A mobile robot's wheel arms swing on level pins, and each pin needs plain bearings that nobody has to grease.

- The pin is ground stainless steel, 11.85 mm in diameter, and stands still.
- The swinging block has a reamed 16.00 mm hole, 78 mm long. One bearing goes in from each end.
- Beside each end of the block stands a fixed post, 2.3 mm away. The bearing also keeps block and post apart, with 0.2 to 0.5 mm of side play.
- Running play on the pin: 0.05 to 0.15 mm once fitted.
- Motion: 5° either way, slow and frequent.
- Load: up to 500 N across the pin, when one side carries the whole body of about 50 kg.
- Dry indoor floors, some dust.
- 80 a year.

Small, slow swings without grease suit acetal on ground steel. At 80 a year I turn the bush from bar and ream it in the same chucking, so that bore and outside share one axis.

The outside is 16.06 mm, a press fit of 0.06 in the block. Pressing closes the bore by about as much, so I make it 12.00 mm and expect 0.09 mm of play on the 11.85 mm pin. The sleeve is 20 mm long: 500 / (12 x 20) = 2.1 MPa even if one bush takes it all, which is light for acetal. Two of them leave the middle 38 mm of the hole empty, and the wide spacing keeps the block square to the pin.

A flange 22 mm across and 2 mm thick fills the gap to the post, less 0.3 mm of side play, and takes the side thrust. The leading end has a 0.5 mm chamfer to start the press.

The part in FreeCAD (millimetres):

```python
"""Pivot bush. Pressed in by 0.06; 0.09 of play is left on the pin."""

import FreeCAD as App
import Part
from FreeCAD import Vector

PIVOT_D = 12
BUSH_D = 16
BUSH_LONG = 20
BUSH_FLANGE = (22, 2)


def chamfered(corners):
    """Corners (r, z) or (r, z, chamfer) as plain points."""
    points = []
    for k, (r, z, *c) in enumerate(corners):
        here = Vector(r, 0, z)
        near = [corners[(k + step) % len(corners)] for step in (-1, 1)]
        near = [Vector(n[0], 0, n[1]) for n in near]
        points += [here + (n - here).normalize() * c[0] for n in near] if c else [here]
    return points


def turned(*corners):
    """Revolves a half section about z."""
    points = chamfered(corners)
    half = Part.Face(Part.makePolygon(points + points[:1]))
    return half.revolve(Vector(0, 0, 0), Vector(0, 0, 1), 360)


bore, r, (flange_d, flange_high) = PIVOT_D / 2, BUSH_D / 2 + 0.03, BUSH_FLANGE
bush = turned((bore, -BUSH_LONG), (r, -BUSH_LONG, 0.5), (r, 0), (flange_d / 2, 0), (flange_d / 2, flange_high, 0.3), (bore, flange_high, 0.5))

result = bush
Part.show(result)
```
